Operators in a foundry want to read the lamps on a set of valves without opening the box. The steel door has an opening of 320 x 102 mm with 3 mm corners; take its centre as datum. Design the pane that closes it from the inside.

Behind the door there are 18 mm to the valves. Four hexagonal posts, 10 mm across flats, stand at the corners of a 396 x 166 mm rectangle round the same centre, and the pane has to clear them. The box rides on a robot, so the pane gets shaken, splashed and dusted, at up to 55 °C. It must keep water out round its whole edge, and it shouldn't shatter like glass over the cores. One per box, 400 boxes a year.

Clear acrylic sheet doesn't splinter like glass and is usable at 55 °C. It can be laser-cut straight to shape. The cut leaves stress in the edges, which can craze where glue or cleaner touches them, so the pane is annealed at about 80 °C for at least two hours and cooled slowly before it's glued.

I make it 346 x 128 mm, which overlaps the opening by 13 mm on every side. That border is for a continuous bead of elastic glue, which holds and seals at once, so there are no screw holes to start cracks. The glue has to stay soft: between 20 and 55 °C the pane grows about 0.7 mm more than the steel door over its length. That is 0.35 mm at each end, which would tear a thin film, so small spacers keep the bead 2 mm thick; it then shears by about 18%.

At 3 mm thick, on 2 mm of glue, it leaves 13 mm to the valves. Its long edges lie 64 mm from the centre and the posts start at about 77 mm, so they stay well clear. The corners are rounded to 6 mm, since sharp ones chip and catch the glue bead.

The part in FreeCAD (millimetres):

```python
"""Box window."""

import FreeCAD as App
import Part
from FreeCAD import Vector

WINDOW_SIZE = (320, 102)
PANE_SHEET = 3


def plate(length, width, thick, radius):
    """A flat piece with rounded corners, centred on the origin."""
    piece = Part.makeBox(length, width, thick, Vector(-length / 2, -width / 2, 0))
    corners = [e for e in piece.Edges if e.BoundBox.ZLength > thick / 2]
    return piece.makeFillet(radius, corners)


result = plate(WINDOW_SIZE[0] + 26, WINDOW_SIZE[1] + 26, PANE_SHEET, 6)
Part.show(result)
```
